- Keeps a pool robot's two motors and control board dry at 4 m depth (0.04 MPa).
- Datum: pump axis at the cover's face; z up the axis, y to the tail, x to the left.
- Pump motor: 52 x 95 mm, z 25 to 120, 22 mm pilot. Its plate has holes at x ±29, y ±21, z 25.
- Gearmotor: 36 x 96.5 mm along x, at y 50.5, z 26, front face x 52.5; behind x 13 it is 35.8 mm thick. Its bracket has holes at x 44, y 13.5 and 24, z 24.5.
- Both 8 mm shafts leave through 8 x 16 x 7 lip seals, the pump's through two.
- Board, 114 x 51 mm, on the flat cover below; 3 mm O-ring round the cover's spigot. Six 3.5 x 16 mm screws hold the cover, at x -58, -6 and 46, y -37.5 and 77.5.
- Supply socket: M16 with a flat, 15 mm across, front wall, x -54, z 33.
- Chassis: four 7.6 mm bosses at x -82 and 70; y -21, z 2.6 and y 21.5, z 14. Their tops tilt 15° to the cover.
- Flow guide: slips over the pump end, bore radius 31.4 mm; screws at x ±39, z 110.
- 30,000 a year.

One open-bottomed box with a tower holds both motors, so a single O-ring closes the one large joint. Glass-filled PP takes pool water and is stiff enough. On the 48 mm high walls, 0.04 MPa bends a 3 mm wall to about 8 MPa.

The core draws out downward. The tower therefore widens toward the box, and both motors go in from below. Their plates screw to posts with blind holes inside, so no screw can leak. Four ribs and a round pilot seat centre the pump motor, and two ribs steady the gearmotor.

Each shaft passes a boss with a parallel 16 mm seat and a 20° lead-in, since a drafted seat would let a seal creep out. The pump's boss is deep enough for two seals.

The rim steps outward to leave a 2.3 mm gap for the 3 mm cord. Outside, four feet lie at 15° to the rim, level with the chassis. Forks under the rear two fit closely round the chassis bosses and so place the gearmotor's pinion. Slides form the undersides of the feet and of the flow guide's two screw bosses, the gearmotor's seal seat and the socket's hole.

The part in FreeCAD (millimetres):

```python
"""Motor housing."""

import math
import FreeCAD as App
import Part
from FreeCAD import Vector

WALL = 2.5  # of the rim outside the O-ring
DRAFT = 1
FINE_DRAFT = 0.6  # on ribs, bores and deep walls
ROUND = WALL / 2  # in the corners where walls meet
PILOT = 2.8
BOSS_D = 8
PUMP_TILT = 15
OUTLET_Y = 87
OUTLET_Z = 277  # with OUTLET_Y a point of the pump's axis, in the robot's level axes; the feet are placed in these too, and BLOCK turns them to the brief's datum
BLOCK_Z = 48
TOWER_R = 31
TOWER_Z = 121  # under its roof
TOWER_ROOT = 1.2  # radius, where it stands on the box
PUMP_MOTOR = (52, 95, 25)  # diameter, length, place of its back
PUMP_FACE = PUMP_MOTOR[1] + PUMP_MOTOR[2]
PUMP_BOSS = (22, 3)
PUMP_POSTS = (29, 21)  # blind bosses that carry it on a steel plate
SEAL = (8, 16, 7)  # shaft, outside, width
PUMP_SEAL_Z = TOWER_Z + 4.5
GUIDE_Z = (110, 186, 206)  # foot, shoulder, top
GUIDE_SCREW_X = 39
BOX = (-70, 57.5, -30, 70, 48)  # the dry room: x from, x to, front, back, height
BOX_WALL = 3
BOX_R = 6
BOX_ROUND = 12  # over the gearmotor
CORD = 3  # of the O-ring
CORD_ROOM = (2.3, 4.2)
COVER_BOSSES = [(x, y) for x in (-58, -6, 46) for y in (-37.5, 77.5)]
BLOCK_FEET = [(x, y) for y in (6, 50) for x in (-82, 70)]
FOOT = (16, 4, 56)  # width, thickness, height of its seat
FOOT_HOLE = 5  # moulded along the pump's axis, aslant of the screw
FOOT_SOCKET = 2.5  # depth of the forks under the rear feet; they set the gears' mesh
GEARMOTOR = (52.5, 50.5, 26)  # its face and axis
GEARMOTOR_SEAL_X = 59.5
CRADLES = ((44, 18.05), (-25, 17.95))  # housing and cover close round gearbox and motor: x, radius
BRACKET_SCREWS = [(44, y) for y in (13.5, 24)]  # blind, so that no screw passes a wet wall
BRACKET_Z = 24.5
SOCKET = (-54, 33)  # x and height
SOCKET_D = 16
SOCKET_FLAT = 15
BLOCK = App.Placement(Vector(0, OUTLET_Y - (OUTLET_Z - BLOCK_Z) * math.tan(math.radians(PUMP_TILT)), BLOCK_Z), App.Rotation(Vector(1, 0, 0), -PUMP_TILT))

UP, DOWN, LEFT = Vector(0, 0, 1), Vector(0, 0, -1), Vector(1, 0, 0)
SIDES = (1, -1)


def outline(corners):
    """A closed wire through corners, each a point and the radius that rounds it."""
    bends = []
    for i, (point, radius) in enumerate(corners):
        if not radius:
            bends.append([point])
            continue
        a = (corners[i - 1][0] - point).normalize()
        b = (corners[(i + 1) % len(corners)][0] - point).normalize()
        half = a.getAngle(b) / 2
        reach = radius / math.tan(half)
        inward = (a + b).normalize()
        bends.append([point + a * reach, point + inward * (radius / math.sin(half) - radius), point + b * reach])
    edges = []
    for i, bend in enumerate(bends):
        edges.append(Part.LineSegment(bends[i - 1][-1], bend[0]).toShape())
        if len(bend) == 3:
            edges.append(Part.Arc(*bend).toShape())
    return Part.Wire(edges)


def slab(x, y, z):
    """A box between two values on each axis."""
    return Part.makeBox(x[1] - x[0], y[1] - y[0], z[1] - z[0], Vector(x[0], y[0], z[0]))


def tapered(rows):
    """A straight loft through rounded rectangles: z, half width, front, back, corner radius."""
    wires = []
    for z, half, front, back, radius in rows:
        points = [(-half, front), (half, front), (half, back), (-half, back)]
        wires.append(outline([(Vector(x, y, z), radius) for x, y in points]))
    return Part.makeLoft(wires, True, True)


def turned(points):
    """An outline of radius and height, revolved about z; a third number rounds that corner."""
    wire = outline([(Vector(r, 0, h), radius[0] if radius else 0) for r, h, *radius in points])
    return Part.Face(wire).revolve(Vector(0, 0, 0), UP, 360)


def lean(height, degrees=DRAFT):
    return height * math.tan(math.radians(degrees))


def post(at, way, diameter, length, draft=DRAFT):
    """A round boss or hole that narrows by its draft from a point along a direction."""
    if not draft:
        return Part.makeCylinder(diameter / 2, length, Vector(*at), way)
    return Part.makeCone(diameter / 2, diameter / 2 - lean(length, draft), length, Vector(*at), way)


def edges_at(shape, z, bodies=None):
    """The edges whose middle is at a height, and on one of the bodies if there are any."""
    found = []
    for edge in shape.Edges:
        middle = edge.valueAt((edge.FirstParameter + edge.LastParameter) / 2)
        if abs(middle.z - z) < 0.01:
            if bodies is None or any(body.distToShape(Part.Vertex(middle))[0] < 0.01 for body in bodies):
                found.append(edge)
    return found


def nearest_edge(shape, x, y, z):
    point = Part.Vertex(x, y, z)
    return min(shape.Edges, key=lambda edge: edge.distToShape(point)[0])


def flatted(diameter, flat, start, end):
    """A round along z with a flat toward +x."""
    body = Part.makeCylinder(diameter / 2, end - start, Vector(0, 0, start))
    return body.cut(slab((flat - diameter / 2, diameter), (-diameter, diameter), (start, end)))


def cylinder_x(y, z, radius, half=110):
    return post((-half, y, z), LEFT, 2 * radius, 2 * half, 0)


def boss(at, way, length):
    """A screw boss from its mouth to its root."""
    return post(at, way, BOSS_D - 0.4, length, -FINE_DRAFT)


def box_plan(g, z):
    """A row's worth of the dry room, grown by g: the plan at a height."""
    x0, x1, front, back, _ = BOX
    return z, (x1 - x0) / 2 + g, front - g, back + g, BOX_R + g


def block_loft(rows):
    """A straight loft through the dry room's plan: growth and height."""
    return tapered([box_plan(g, z) for g, z in rows]).translated(Vector((BOX[0] + BOX[1]) / 2, 0, 0))


def housing_body(w):
    """Box and pump tower, w outside the dry room."""
    height, back = BOX[4], BOX[3]
    grow, r = lean(height, FINE_DRAFT), BOX_ROUND + w
    low, high = TOWER_R - BOX_WALL + w, TOWER_Z + w
    body = block_loft([(w + grow, -1 if w < BOX_WALL else 0), (w, height + w)])
    if not w:
        body = body.makeFillet(BOX_WALL / 2, edges_at(body, height))
    corner = slab((-90, 80), (back - BOX_ROUND, back + 10), (height - BOX_ROUND, height + 10))
    body = body.cut(corner.cut(cylinder_x(back - BOX_ROUND, height - BOX_ROUND, r + 0.05)))
    tower = turned([(0, height - 1), (low + lean(high - height, FINE_DRAFT), height - 1), (low, high, BOX_WALL / 2 + w), (0, high)])
    body = body.fuse(tower).removeSplitter()
    if w == BOX_WALL:
        body = body.makeFillet(TOWER_ROOT, [nearest_edge(body, 0, low, height + w)])
    return body


def pump_posts():
    return [(a * PUMP_POSTS[0], b * PUMP_POSTS[1]) for b in SIDES for a in SIDES]


def socket_plane():
    """The outer face of the front wall at the socket, its normal outward."""
    x, z = SOCKET
    slope = lean(BOX[4], FINE_DRAFT) / (BOX[4] + BOX_WALL)
    at = Vector(x, BOX[2] - BOX_WALL - slope * (BOX[4] + BOX_WALL - z), z)
    return App.Placement(at, App.Rotation(Vector(0, slope, 1), Vector(-1, 0, 0), Vector(0, -1, slope), "ZXY"))


def foot_middles():
    return [BLOCK.inverse().multVec(Vector(x, y, FOOT[2] + FOOT[1] / 2)) for x, y in BLOCK_FEET]


def foot_fork(x, y):
    """It stands under a rear foot, open outward, and takes the chassis's boss."""
    side, seat = math.copysign(1, x), FOOT[2]
    slot = lambda z, half: (z, 10 + half, y - half, y + half, half - 0.05)
    half = (BOSS_D - 0.1) / 2
    room = tapered([slot(seat - FOOT_SOCKET, half + 0.6), slot(seat - FOOT_SOCKET + 0.8, half), slot(seat, half)])
    room = room.translated(Vector(x + side * 10, 0, 0))
    return slab(sorted((x - side * (FOOT[0] / 2 + 3), x + side * 3)), (y - half - 2, y + half + 2), (seat - FOOT_SOCKET, seat)).cut(room)


def cradle(x, radius, rows):
    """A rib across the gearmotor with its round seat: z, half thickness, y from and y to of each end."""
    rib = tapered([(*row, 0.3) for row in rows]).translated(Vector(x, 0, 0))
    return rib.cut(cylinder_x(*GEARMOTOR[1:], radius))


def seal_seat(start, end):
    """A parallel bore along z from its shoulder, with a lead-in of 20 degrees."""
    r = SEAL[1] / 2
    return [(0, start), (r, start), (r, end - 1), (r + lean(1, 20), end), (0, end)]


_, y, z = GEARMOTOR
gap, depth = CORD_ROOM
mouth, top, ceiling = lean(BOX[4], FINE_DRAFT) + gap, TOWER_Z + BOX_WALL, BOX[4] + 0.5
seal_r, wall = SEAL[1] / 2, BOX[1] + BOX_WALL
pump_end, gear_end = PUMP_SEAL_Z + 2 * SEAL[2] + 1, GEARMOTOR_SEAL_X + SEAL[2] + 1
posts = [(boss((x, v, h), UP, ceiling - h), post((x, v, h), UP, PILOT + 0.2, 21, FINE_DRAFT)) for places, h in ((BRACKET_SCREWS, BRACKET_Z), (pump_posts(), PUMP_MOTOR[2])) for x, v in places]

# for the O-ring
groove = block_loft([(mouth + 0.5, -0.01), (mouth, 0.6), (mouth, depth)])
groove = groove.makeFillet(CORD / 5, edges_at(groove, depth))

body = housing_body(BOX_WALL)
rim = block_loft([(mouth + WALL, 0), (mouth + WALL - 0.2, depth + 2.4)])
housing = body.fuse(rim).removeSplitter()
housing = housing.makeFillet(ROUND, edges_at(housing, depth + 2.4, [body]))
housing = housing.fuse(post((wall - 1, y, z), LEFT, 2 * seal_r + 6, gear_end - wall + 1)).removeSplitter()
housing = housing.makeFillet(ROUND, [nearest_edge(housing, wall, y + seal_r, z)])

added = [post((x, v, 0), UP, BOSS_D, 16.5) for x, v in COVER_BOSSES]
added += [slab((x - 1, x + 1), sorted((v, v * 0.8 if v < 0 else v - 6)), (1, 15)) for x, v in COVER_BOSSES]
feet = []  # they lie level in the chassis
for x, v in BLOCK_FEET:
    half = FOOT[0] / 2
    foot = tapered([(h, half, v - half, v + half, 2) for h in (FOOT[2], FOOT[2] + FOOT[1])])
    feet.append(foot.translated(Vector(x - math.copysign(3, x), 0, 0)))
feet += [foot_fork(x, v) for x, v in BLOCK_FEET[2:]]
added += [foot.transformed(BLOCK.inverse().toMatrix()) for foot in feet]
added += [turned([(0, top), (PUMP_BOSS[0] / 2 + 3.5, top), (seal_r + 3.3, top + 4, ROUND), (seal_r + 3, pump_end), (0, pump_end)])]
housing = housing.fuse(added).removeSplitter()
housing = housing.makeFillet(ROUND, [nearest_edge(housing, 0, PUMP_BOSS[0] / 2 + 3.5, top)])

# bosses for the flow guide, on webs
web = 1 + lean(16)
guides = [tapered([(GUIDE_Z[0] - 16, GUIDE_SCREW_X, -web, web, 0), (GUIDE_Z[0], GUIDE_SCREW_X, -1, 1, 0)])]
guides += [post((side * GUIDE_SCREW_X, 0, GUIDE_Z[0]), DOWN, BOSS_D - 0.4, 16, -DRAFT) for side in SIDES]
housing = housing.fuse(guides).removeSplitter()
housing = housing.cut(housing_body(0)).cut(groove)

ribs = []
inside = housing_body(1)
for (x, radius), start in zip(CRADLES, (BRACKET_SCREWS[0][1], y - 22)):
    ribs.append(cradle(x, radius, [(z + 3, 0.9, start, BOX[3] + 2), (ceiling, 1.15, start - 0.4, BOX[3] + 2)]).common(inside))
ribs += [solid for solid, _ in posts]
housing = housing.fuse(ribs).removeSplitter()
housing = housing.makeFillet(1, edges_at(housing, BOX[4], ribs))

# ribs that centre the pump motor
slim = lean(40, FINE_DRAFT)
rib = tapered([(TOWER_Z - 40, 1.5 - slim, slim - 1.2, 1.2 - slim, 0), (TOWER_Z, 1.5, -1.2, 1.2, 0)])
rib = rib.translated(Vector(PUMP_MOTOR[0] / 2 + 1.6, 0, 0))
housing = housing.fuse([rib.rotated(Vector(0, 0, 0), UP, angle) for angle in (45, 135, 225, 315)]).removeSplitter()

pilot = PUMP_BOSS[0] / 2 + 0.1
holes = [post((0, 0, TOWER_Z), UP, SEAL[0] + 1.5, 10, 0), turned(seal_seat(PUMP_SEAL_Z, pump_end))]
holes += [turned([(0, TOWER_Z), (pilot + 0.5, TOWER_Z), (pilot, TOWER_Z + 0.5), (pilot, PUMP_FACE + PUMP_BOSS[1] + 0.6), (0, PUMP_FACE + PUMP_BOSS[1] + 0.6)])]
gear_axis = App.Placement(Vector(0, y, z), App.Rotation(UP, LEFT))
holes += [post((BOX[1] - 1, y, z), LEFT, SEAL[0] + 1.5, 5, 0), turned(seal_seat(GEARMOTOR_SEAL_X, gear_end)).transformed(gear_axis.toMatrix())]
holes += [post((x, v, 0), UP, PILOT + 0.15, 14.5, FINE_DRAFT) for x, v in COVER_BOSSES] + [hole for _, hole in posts]
holes += [post((side * GUIDE_SCREW_X, 0, GUIDE_Z[0]), DOWN, PILOT + 0.15, 14.5, FINE_DRAFT) for side in SIDES]
holes += [post(at - Vector(0, 0, 3), UP, FOOT_HOLE, 7, 0) for at in foot_middles()]
holes += [flatted(SOCKET_D + 0.2, SOCKET_FLAT + 0.2, -BOX_WALL - 1, 1).transformed(socket_plane().toMatrix())]

result = housing.cut(holes)
Part.show(result)
```
